- Pressure cup of a pneumatic gripper; 600 a year.
- Datum: centre of the robot face, Z up, angles anticlockwise from above.
- Robot plate: 25 mm spigot, 2 high; M6 bolts pass through at R39, 60/180/300°; 5 mm pins at R36, 40/220°.
- Piston: for a 56 mm bore; rests at Z 6.5 on a 22 mm boss. Its seal enters from above and works between Z 8 and 19.
- Guide housing: sits on Z 33, 90 mm across, sealed spigot down to Z 27. M5 × 40 cap screws from below at R36, 20/140/260°, reach Z 48. A 3 mm dowel at R36, 330°, stands 4 proud.
- G1/8 fittings with 15 mm faces: 195° feeds below the piston, 225° above it.
- M4 set screws in sealant shut the air drillings at 202°: one 5 long at R34, sunk 0.5 below Z 33, and one 8 long in the side at Z 4, standing 1.5 out.
- Switches, 6.5 mm round, slide in along Z at R40.5, 85/155°.
- 6.9 bar; 2.1 kN lifts the housing.

The bolts and switches set the wall, not the pressure. At 90 mm outside, the 7 mm bolt holes still leave 7.5 mm to the bore. The floor keeps 4 mm over the spigot recess; 4 mm all over would see only 0.75 × 0.69 × 28² / 4² = 25 MPa.

The 225° port sits at Z 25, above the seal's travel, and opens straight into the bore. A ramped recess there lets the seal pass the hole uncut at assembly. The 195° port's 15 mm face can't sit below the seal's travel. Its air therefore takes a riser at R34, a 3 mm cross drilling at Z 4 and a 4 mm hole up at R24.5, outside the piston's boss.

The switch grooves are 7 mm round with a 4.5 mm slit, which keeps the switches in.

I turn it from 7075-T6 bar, drill both faces, hard anodise it for wear and hone the bore for the seal.

The model, in CadQuery:

```python
"""Cylinder."""

from math import cos, radians, sin, tan
import cadquery as cq

TAP_DRILL = {4: 3.3, 5: 4.2, 6: 5.0, 8: 6.8}
DRILL_POINT, REAM_STOCK = 140, 0.2
EDGE = 0.3
PRESS = 0.01
LEAD_IN = 20  # angle of every chamfer that a seal passes
BODY_D = 90
WEB_ANGLES = (60, 180, 300)
MOUNT_R, MOUNT_D = 39, 7  # three M6 mounting bolts, ISO 273 coarse
WELL_R, WELL_D, WELL_SLIT, WELL_ANGLES = 40.5, 7, 4.5, (85, 155)  # C-grooves for round magnetic switches 6.5 across
BODY_SCREW_R, BODY_SCREW_ANGLES = 36, (20, 140, 260)
BODY_SCREW_HOLE = 5.5
DOWEL_D = 3
DOWEL_R = 36
DOWEL_ANGLE = 330
DOWEL_IN, DOWEL_DRILL = 6, 7.5
CYLINDER_H, FOOT_CHAMFER, SEAM_CHAMFER = 33, 1, 0.4
BORE_D, FLOOR_T, BORE_LEAD = 56, 6.5, 1.2  # honed to Ra 0.4 after anodising
BORE_RECESS_W, BORE_RECESS_DEPTH = 3.2, 0.5
PILOT_D, PILOT_DEPTH = 25, 2.5  # H7 centring recess for the adapter plate
LOCATE_D, LOCATE_R, LOCATE_ANGLES = 5, 36, (40, 220)  # H7 holes for two ISO 8734 locating pins
LOCATE_REAM, LOCATE_DRILL = 6, 8
HEAD_BORE_D, HEAD_BORE_DEPTH = 10, 8
OPEN_PORT, CLOSE_PORT = (195, 12.5), (225, 25)  # angle, height
PORT_D = 9.728
PORT_CORE = 8.8
SPOT_D, SPOT_DEPTH = 15, 0.7  # the sealing face for a G1/8 fitting
PORT_THREAD, PORT_DEPTH = 8, 12
AIR_D, FEED_DEPTH = 3, 18
CROSS_ANGLE = 202
CROSS_Z = 4
CROSS_PLUG = 4
CROSS_THREAD = 8
CROSS_DEPTH = 13.5
RISER_R, RISER_DEPTH, RISER_THREAD = 34, 30, 7  # joins the opening port to the cross drilling
RISER_PLUG = 4
INLET_R, INLET_D, INLET_DEPTH = 24.5, 4, 3.5  # from the cross drilling up through the floor


def polar(r, angle, z=0):
    return (r * cos(radians(angle)), r * sin(radians(angle)), z)


def ring(r, angles, z=0):
    return [polar(r, angle, z) for angle in angles]


def side_plane(r, angle, z):
    """A plane on the body's side that faces outward."""
    return cq.Plane(polar(r, angle, z), xDir=polar(1, angle + 90), normal=polar(1, angle))


def point_h(d):
    return d / 2 / tan(radians(DRILL_POINT / 2))


def hole(d, depth, wide=0, wide_depth=0, mouth=0):
    """A drilled hole from z = 0 down, with its tapped or reamed length and its chamfered mouth."""
    top = wide or d
    outline = [(0, 0), (0, -depth - point_h(d)), (d / 2, -depth)]
    if wide:
        outline += [(d / 2, -wide_depth), (wide / 2, -wide_depth)]
    outline += [(top / 2, (top - mouth) / 2), (mouth / 2, 0)] if mouth else [(top / 2, 0)]
    return turned(outline)


def tapped(size, length, depth, mouth=0):
    return hole(TAP_DRILL[size], depth, size, length, mouth or size + 2 * EDGE)


def reamed(d, length, depth, fit=0):
    return hole(d - REAM_STOCK, depth, d + fit, length, d + 2 * EDGE)


def turned(outline):
    return cq.Workplane("XZ").polyline(outline).close().revolve(360, (0, 0, 0), (0, 1, 0)).val()


def lead(length):
    """How far a seal's lead-in of that length opens."""
    return length * tan(radians(LEAD_IN))


def bore_recess():
    """A ramped recess round the closing port's feed, so that the piston seal goes past the hole uncut."""
    bore, z, half = BORE_D / 2, CLOSE_PORT[1], BORE_RECESS_W / 2
    ramp = BORE_RECESS_DEPTH / tan(radians(LEAD_IN))
    return [(bore, z + half + ramp), (bore + BORE_RECESS_DEPTH, z + half), (bore + BORE_RECESS_DEPTH, z - half), (bore, z - half - ramp)]


r, bore = BODY_D / 2, BORE_D / 2
holes = {
    "pilot": turned([(0, 0), (PILOT_D / 2 + EDGE, 0), (PILOT_D / 2, EDGE), (PILOT_D / 2, PILOT_DEPTH), (0, PILOT_DEPTH)]),
    "locate": reamed(LOCATE_D, LOCATE_REAM, LOCATE_DRILL),
    "dowel": reamed(DOWEL_D, DOWEL_IN, DOWEL_DRILL, -PRESS),
    "port": hole(PORT_CORE, PORT_DEPTH, PORT_D, PORT_THREAD, PORT_D + 2 * EDGE),
    "feed": hole(AIR_D, FEED_DEPTH),
    "riser": tapped(RISER_PLUG, RISER_THREAD, RISER_DEPTH),
    "cross": hole(AIR_D, r - INLET_R),
    "cross plug": tapped(CROSS_PLUG, CROSS_THREAD, CROSS_DEPTH),
    "inlet": hole(INLET_D, INLET_DEPTH),
}
cylinder = cq.Workplane(obj=turned([
    (0, 0), (r - FOOT_CHAMFER, 0), (r, FOOT_CHAMFER), (r, CYLINDER_H - SEAM_CHAMFER), (r - SEAM_CHAMFER, CYLINDER_H),
    (bore + lead(BORE_LEAD), CYLINDER_H), (bore, CYLINDER_H - BORE_LEAD), *bore_recess(), (bore, FLOOR_T), (0, FLOOR_T),
]))
# Mounting face
cylinder = cylinder.cut(holes["pilot"])
for at in ring(LOCATE_R, LOCATE_ANGLES):
    cylinder = cylinder.cut(holes["locate"].moved(cq.Location(at, (180, 0, 0))))
cylinder = (
    cylinder.copyWorkplane(cq.Workplane("XY"))
    .pushPoints(ring(BODY_SCREW_R, BODY_SCREW_ANGLES))
    .circle(HEAD_BORE_D / 2)
    .cutBlind(HEAD_BORE_DEPTH)
    .copyWorkplane(cq.Workplane("XY", origin=(0, 0, CYLINDER_H)))
    .pushPoints(ring(BODY_SCREW_R, BODY_SCREW_ANGLES))
    .hole(BODY_SCREW_HOLE)
    .pushPoints(ring(MOUNT_R, WEB_ANGLES))
    .hole(MOUNT_D)
    .pushPoints(ring(WELL_R, WELL_ANGLES))
    .hole(WELL_D)
)
for angle in WELL_ANGLES:
    slit = cq.Workplane(side_plane(WELL_R, angle, CYLINDER_H / 2)).box(WELL_SLIT, CYLINDER_H, WELL_D, centered=(True, True, False))
    cylinder = cylinder.cut(slit)
cylinder = cylinder.cut(holes["dowel"].moved(cq.Location(polar(DOWEL_R, DOWEL_ANGLE, CYLINDER_H))))
# Ports
for port in (OPEN_PORT, CLOSE_PORT):
    plane = side_plane(r - SPOT_DEPTH, *port)
    cylinder = cylinder.cut(cq.Workplane(plane).circle(SPOT_D / 2).extrude(2 * SPOT_DEPTH))
    cylinder = cylinder.cut(holes["port"].moved(plane.location))
# The closing port opens straight into the rod side
cylinder = cylinder.cut(holes["feed"].moved(side_plane(r, *CLOSE_PORT).location))
# The opening port reaches the underside of the piston by three drillings
cross = side_plane(r, CROSS_ANGLE, CROSS_Z).location
cylinder = (
    cylinder.cut(holes["riser"].moved(cq.Location(polar(RISER_R, CROSS_ANGLE, CYLINDER_H))))
    .cut(holes["cross"].moved(cross))
    .cut(holes["cross plug"].moved(cross))
    .cut(holes["inlet"].moved(cq.Location(polar(INLET_R, CROSS_ANGLE, FLOOR_T))))
)

result = cylinder
```
